Two rows of six arc magnets are glued round a motor's core, and this part sits between the rows to place them. Its mid-plane is the datum. The core is 35 mm across, with a lengthwise groove 2.5 mm wide and 1 mm deep. The magnets span 50° each at 60° pitch and reach from 35 to 41 mm in diameter. In the rear row one gap is centred on the groove; the front row is turned 10° clockwise, seen from the rear. The rows should be no more than 3 mm apart. A glass wrap is wound tightly over the magnets at 41 mm. The rotor turns at 4,000 rpm and gets hot enough to need a 150 °C material. Yearly quantity: 1,000.

Twelve magnets set by eye would spoil the 10° stagger, so the angles belong in a moulded part. PPS with 40% glass holds its size when hot, and the shape parts at one face of its ring.

A ring 1.5 mm thick separates the rows. From each face six teeth, 2 mm high, stand in the gaps between magnets. They are 9.5° wide in a 10° gap, which gives each magnet 0.5° of play, about 0.15 mm at the core. Short teeth are enough, as they only locate the magnets while the glue cures.

A lug 2.3 mm wide runs in the core's groove and clocks both rows at once. The bore is 35.2 mm, to slide on. The rim is 39.6 mm, 0.7 mm below the wrap, so the gate mark cannot touch the glass.

CAD program (CadQuery, mm):

```python
"""Magnet cage. A ring between the two rows, with a tooth in every gap between magnets, and a lug for the groove in the core."""

import cadquery as cq

STATOR_BORE = 43
LAMINATION_T = 0.5
LAMINATIONS = 152
STACK_L = LAMINATIONS * LAMINATION_T
SLOTS = 18
POLES = 6
SLOT_PITCH = 360 / SLOTS
COIL_SPAN = 360 / POLES
CORE_D = 35
MAGNET_T = 3
MAGNET_ARC = 50
MAGNET_ROWS = 2
MAGNET_L = STACK_L / MAGNET_ROWS
MAGNET_GAP = COIL_SPAN - MAGNET_ARC
STAGGER = SLOT_PITCH / MAGNET_ROWS  # cancels the cogging
CAGE_T, CAGE_TOOTH_H, CAGE_TOOTH_ARC, CAGE_PLAY = 1.5, 2, MAGNET_GAP - 0.5, 0.2  # between the rows; its teeth set pitch and stagger
CAGE_SUNK = 0.7  # its rim lies this far under the wrap, which leaves room for the mark of its gate
CORE_GROOVE_W, CORE_GROOVE_DEPTH = 2.5, 1  # it clocks the cage


def ring_profile(inner, outer, start, end):
    """Half section of a ring, or of a groove."""
    return cq.Workplane("XZ").moveTo(inner / 2, start).rect((outer - inner) / 2, end - start, centered=False)


inner, outer, tip = CORE_D + CAGE_PLAY, CORE_D + 2 * (MAGNET_T - CAGE_SUNK), CAGE_T / 2 + CAGE_TOOTH_H
cage = ring_profile(inner, outer, -tip, tip).revolve(360, (0, 0, 0), (0, 1, 0))
for first, start, end in ((0, CAGE_T / 2, MAGNET_L), (-STAGGER, -MAGNET_L, -CAGE_T / 2)):
    pocket = ring_profile(CORE_D, STATOR_BORE, start, end).revolve(COIL_SPAN - CAGE_TOOTH_ARC, (0, 0, 0), (0, 1, 0))
    for k in range(POLES):
        cage = cage.cut(pocket.rotate((0, 0, 0), (0, 0, 1), first + k * COIL_SPAN + CAGE_TOOTH_ARC / 2))

lug = (
    cq.Workplane("XY")
    .box(2 * CORE_GROOVE_DEPTH, CORE_GROOVE_W - CAGE_PLAY, CAGE_T, centered=(False, True, True))
    .translate((CORE_D / 2 - CORE_GROOVE_DEPTH + CAGE_PLAY, 0, 0))
)

result = cage.union(lug)
```
